A robot's base has an opening at the rear, over the cells that keep its position memory, and this part closes it; users open it every few years. With x forward from the waist axis and z up from the bench, it screws to M3 posts at x = -136, y = ±45, z = 117 and x = -52, y = ±64, z = 151, between walls whose inner faces stand 57.5 mm from the middle at x = -147 and 71.5 at the axis, and it continues the base's arched top through (-45, 159), (-100, 148.5) and (-147, 119). The cells reach z = 131.2, a connector plate ends at z = 106.5 below the rear edge, the fixed waist ring is Ø152.4 there, the opening ends in front at two cast steps at x = -37.5, and the shoulder turns above z = 169.1; 800 a year, indoors, with only hand pressure on it.

It is a curved lid that people see and handle, with four screw seats at two heights. Injection moulded ABS gives all of that in one shot. The wall is 2.5 mm.

Everything draws along z: the screw bosses, their 6.2 mm recesses and the rear lip, so the tool needs no slides. Each recess leaves 2 mm of plastic under an M3 head. The side edges stand 1 mm inside the base's walls at the foot of the rear lip and, with their draft, 1.5 mm at the front, because those are left as cast and vary. The lid's front ends, at x = -38.5, have 1 mm to the steps there, which are left as cast too; with only 0.5 mm, a proud step could keep the lid from seating.

At the front a collar about 2 mm thick wraps the rear of the waist ring and hides the joint there. At its foot it has 1 mm to the ring, which is left as cast too; with only 0.7 mm, a proud ring could also keep the lid from seating. It ends at z = 167.5, 1.6 mm below the turning shoulder. The rear lip comes down to 107.3, just over the connector plate. The gate is on the rim.

CAD program (CadQuery, mm):

```python
"""Battery cover."""

import math
import cadquery as cq

DRAFT = math.tan(math.radians(1.2))
SHUT_ANGLE = 3  # where the halves of a mould shut on each other
SHUT = math.tan(math.radians(SHUT_ANGLE))
WALL = 2.5
CLEAR = {2: 2.4, 2.5: 2.9, 3: 3.4, 4: 4.5, 5: 5.5, 6: 6.6, 8: 9}
WELL_D, BOSS_D = 6.2, 9.6  # a cover screw's recess, and its boss
FLOORS = {"lid": 2, "back": 2, "side": 1.8, "arm": 1.5, "hood": (2, 10), "pan": (2, 4), "forearm": 7, "wrist": 10}  # plastic under those screws' heads
BASE_R, BASE_H, BASE_REAR, BASE_REAR_HALF, BASE_WALL = 76.5, 168, -147, 62.5, 5
WAIST_Z = 150  # from here up the drum is a closed ring
ARCH = [(-12, 160.5), (-45, 159), (-100, 148.5), (BASE_REAR + 0.3, 119)]
ARCH_NOSE = 14
LID_FRONT, LID_Z, LIP_Z, CAST_GAP = -38.5, 107.3, 113, 1  # the gap is room to the base's walls and steps, which are left as cast
COLLAR_R = 79.3  # the battery cover's collar round the rear of the waist
LID_SCREWS = [(x, s * y, z) for x, y, z in ((-136, 45, 117), (-52, 64, 151)) for s in (-1, 1)]


def rod(at, d, length, draft):
    """A round boss from at upward; with draft it narrows that way."""
    return cq.Solid.makeCone(d / 2, d / 2 - draft * length, length, cq.Vector(*at), cq.Vector(0, 0, 1))


def screw_well(at, floor, height=30):
    """A cover screw's hole from the boss's foot at at, and the recess for its head above floor."""
    r = CLEAR[3] / 2
    return (
        cq.Workplane("XZ")
        .polyline([
            (0, -0.3),
            (r, -0.3),
            (r + DRAFT * floor / 2, floor),
            (WELL_D / 2, floor),
            (WELL_D / 2 + DRAFT * height / 2, floor + height),
            (0, floor + height),
        ])
        .close()
        .revolve(360, (0, 0), (0, 1))
        .translate(at)
    )


def base_plan(z, inset=0.0):
    """Round in front, narrowing in a long arc to the rear."""
    r, rear = BASE_R - inset, BASE_REAR - 8
    drop = (BASE_R - BASE_REAR_HALF) * (rear / BASE_REAR) ** 2
    half = r - drop
    # the middle of the long arc, which leaves the round front tangentially
    bend = (rear**2 + drop**2) / (2 * drop)
    turn = math.atan2(drop, -rear)
    mid_x, mid_y = -bend * math.sin(turn), r - bend * (1 - math.cos(turn))
    return (
        cq.Workplane("XY", origin=(0, 0, z))
        .moveTo(0, -r)
        .threePointArc((r, 0), (0, r))
        .threePointArc((mid_x, mid_y), (rear, half))
        .lineTo(rear, -half)
        .threePointArc((mid_x, -mid_y), (0, -r))
        .close()
        .val()
    )


def base_profile(inset=0.0, top=BASE_H + 30):
    """From the side: upright at the rear, then an arch up to the waist."""
    side = (
        cq.Workplane("XY")
        .polyline([
            ARCH[3],
            (BASE_REAR - 0.3, 95),
            (BASE_REAR - 0.3, -30),
            (100, -30),
            (100, top),
            (ARCH[0][0], top),
            ARCH[0],
            ARCH[1],
        ])
        .threePointArc(ARCH[2], ARCH[3])
        .close()
        .val()
    )
    nose = min(side.Vertices(), key=lambda v: (v.Center() - cq.Vector(*ARCH[3])).Length)
    side = side.fillet2D(ARCH_NOSE, [nose])
    if inset:
        side = side.offset2D(-inset, "intersection")[0]
    # drawn flat, then stood up across y
    return (
        cq.Workplane(obj=side)
        .toPending()
        .extrude(90, both=True)
        .rotate((0, 0, 0), (1, 0, 0), 90)
    )


def make_battery_cover():
    gap, rise = BASE_WALL + CAST_GAP, BASE_H - LID_Z

    # the outside
    plans = [base_plan(z, gap + DRAFT * (z - LID_Z) / 2) for z in (LID_Z, BASE_H)]
    collar = rod((0, 0, WAIST_Z), 2 * COLLAR_R, BASE_H - 0.5 - WAIST_Z, DRAFT)
    front = cq.Workplane("XY").box(90 - LID_FRONT, 180, 200, centered=(False, True, False)).translate((LID_FRONT, 0, 0))
    outside = (
        cq.Workplane(obj=cq.Solid.makeLoft(plans, True))
        .intersect(base_profile().union(collar))
        .cut(rod((0, 0, LID_Z + 30), 2 * BASE_R + 1, rise, -DRAFT / 2))
        .cut(front)
        .cut(cq.Workplane("XY").circle(BASE_R).extrude(LID_Z + 31))
    )

    # the room that the core half leaves in it
    lip = BASE_REAR + WALL + 0.2  # the rear lip thins a little toward its edge
    lip_room = (
        cq.Workplane("XZ")
        .polyline([(lip, LIP_Z), (lip - 15 * SHUT, LIP_Z - 15), (lip + 3, LIP_Z - 15), (lip + 3, LIP_Z)])
        .close()
        .extrude(90, both=True)
    )
    room = base_profile(WALL).union(lip_room)
    for p in LID_SCREWS:
        room = room.cut(rod(p, BOSS_D - 0.6, 14, -SHUT))

    # the recesses and holes formed from outside
    cover = outside.cut(room)
    for p in LID_SCREWS:
        cover = cover.cut(screw_well(p, FLOORS["lid"]))
    return cover


result = make_battery_cover()
```
